Each wheel of a skid-steered robot hangs from the frame by one plate, which also holds its motor. Eight are needed a year.

Heights are from the axle:
- The inner face lies against three 20 mm rails with middles at 47.5, 77.5 and 97.5 mm up. Their slots take M4 screws. The lowest has a 4.3 mm hole straight above the axle, which sets the wheelbase. There is a 10 mm gap above that rail.
- The motor sits on the inner face: 36 mm across, centring boss 22 x 2.5 mm, four M3 threads on a 28 mm circle.
- On the outer face, four pillars on a 48 mm square carry the wheel's bearings. Their ends are 7.5 mm round, 2 mm long and tapped M4.
- The wheel brings 42 N upward, 70 mm outboard of the inner face, and 46 N sideways at the floor, 92.5 mm below the axle.
- Nothing may hang more than 42 mm below the axle.

The plate must place three things accurately: frame, motor and bearings. I make it from 7.94 mm 6061-T6, 66 wide and 140.5 tall, ending 33 mm below the axle. The outline is laser-cut; the accurate features are machined.

At the lowest rail's underside the bending moment about the plate's middle is 42 x 66 + 46 x 130 = 8.8 N m. Taken entirely by the narrowest section, 35 mm of metal beside the window and two screw holes, it gives 24 MPa.

Screws in slots would let the plate slip, so four 4 mm dowels are pressed into 3.98 mm holes. One enters the rail's hole, two rest on top of that rail, and one supports the rail above. Dowel holes and the 22.1 mm bore are cut in one set-up, so the motor is true to the frame.

The pillars stand in seats 7.6 mm wide and 1.5 deep. The width leaves about 5 mm of metal outside them. Six M4 screws hold the plate, two to a rail. A window lies between the upper ones.

CAD program (FreeCAD, mm):

```python
"""Side plate. z = 0 lies against the rails and takes the motor.

The axle is at x = y = 0, and y points down. Names in _Z are heights above the floor.
"""

import math
import FreeCAD as App
import Part
from FreeCAD import Vector

PROFILE = 20
HALF = PROFILE / 2
LOWER_Z = 140  # middle of the lowest rail
RING_GAP = 10
RING_Z = LOWER_Z + PROFILE + RING_GAP  # middle of the second rail
SILL_Z = RING_Z + PROFILE  # middle of the top rail, which lies on the second
M3_CLEAR = 3.4
M4_CLEAR = 4.5
TYRE_D = 185
AXLE_Z = TYRE_D / 2
MOTOR_RING = 28
MOTOR_BOSS = 22
MOTOR_SCREWS = [(MOTOR_RING / 2 * math.cos(math.radians(a)), MOTOR_RING / 2 * math.sin(math.radians(a))) for a in range(45, 360, 90)]
SIDE_PLATE_T, SIDE_PLATE_W, SIDE_PLATE_R, BOSS_BORE = 7.94, 66, 3, MOTOR_BOSS + 0.1
SIDE_PLATE_UP = SILL_Z + HALF - AXLE_Z
SIDE_PLATE_COLUMNS = (-20, 20)
SIDE_PLATE_ROWS = [[(x, AXLE_Z - z) for x in SIDE_PLATE_COLUMNS] for z in (LOWER_Z, RING_Z, SILL_Z)]
PLATE_WINDOW, PLATE_WINDOW_Z = (22, 29, 4), 179
DOWEL_D = 4
DOWEL_SEAT = 3.98
DOWELS = [(0, AXLE_Z - LOWER_Z), *[(x, AXLE_Z - LOWER_Z - HALF - DOWEL_D / 2) for x in SIDE_PLATE_COLUMNS], (0, AXLE_Z - RING_Z + HALF + DOWEL_D / 2)]
SPIGOT_SEAT = 7.6
SPIGOT_SUNK = 1.5
PILLARS = [(x, y) for x in (-24, 24) for y in (-24, 24)]
SMALL_LEAD_IN = 0.3


def rounded_block(width, height, radius, y):
    """A block of the plate's thickness with rounded corners, centred on x = 0, its low side at y."""
    block = Part.makeBox(width, height, SIDE_PLATE_T, Vector(-width / 2, y, 0))
    corners = [e for e in block.Edges if e.BoundBox.ZLength > SIDE_PLATE_T / 2]
    return block.makeFillet(radius, corners)


def hole(x, y, diameter):
    """A plain hole through the plate."""
    return Part.makeCylinder(diameter / 2, SIDE_PLATE_T + 2, Vector(x, y, -1))


def lead_in_hole(x, y, diameter):
    """A hole through the plate with a lead-in at z = 0."""
    radius = diameter / 2
    lead_in = Part.makeCone(radius + SMALL_LEAD_IN, radius, SMALL_LEAD_IN, Vector(x, y, 0))
    bore = Part.makeCylinder(radius, SIDE_PLATE_T + 1 - SMALL_LEAD_IN, Vector(x, y, SMALL_LEAD_IN))
    return lead_in.fuse(bore)


def spigot_seat():
    """A pillar's seat, sunk from z = 0 downward."""
    seat = SPIGOT_SEAT / 2
    room = Part.makeCylinder(seat, SPIGOT_SUNK - SMALL_LEAD_IN, Vector(0, 0, -SPIGOT_SUNK))
    lead_in = Part.makeCone(seat, seat + SMALL_LEAD_IN, SMALL_LEAD_IN, Vector(0, 0, -SMALL_LEAD_IN))
    return room.fuse(lead_in)


plate = rounded_block(SIDE_PLATE_W, SIDE_PLATE_W / 2 + SIDE_PLATE_UP, SIDE_PLATE_R, -SIDE_PLATE_UP)
window_w, window_h, window_r = PLATE_WINDOW
plate = plate.cut(rounded_block(window_w, window_h, window_r, AXLE_Z - PLATE_WINDOW_Z - window_h / 2))

plate = plate.cut(lead_in_hole(0, 0, BOSS_BORE))
for x, y in DOWELS:
    plate = plate.cut(lead_in_hole(x, y, DOWEL_SEAT))
for x, y in MOTOR_SCREWS:
    plate = plate.cut(hole(x, y, M3_CLEAR))
for x, y in PILLARS + sum(SIDE_PLATE_ROWS, []):
    plate = plate.cut(hole(x, y, M4_CLEAR))
for x, y in PILLARS:
    plate = plate.cut(spigot_seat().translated(Vector(x, y, SIDE_PLATE_T)))

result = plate
Part.show(result)
```
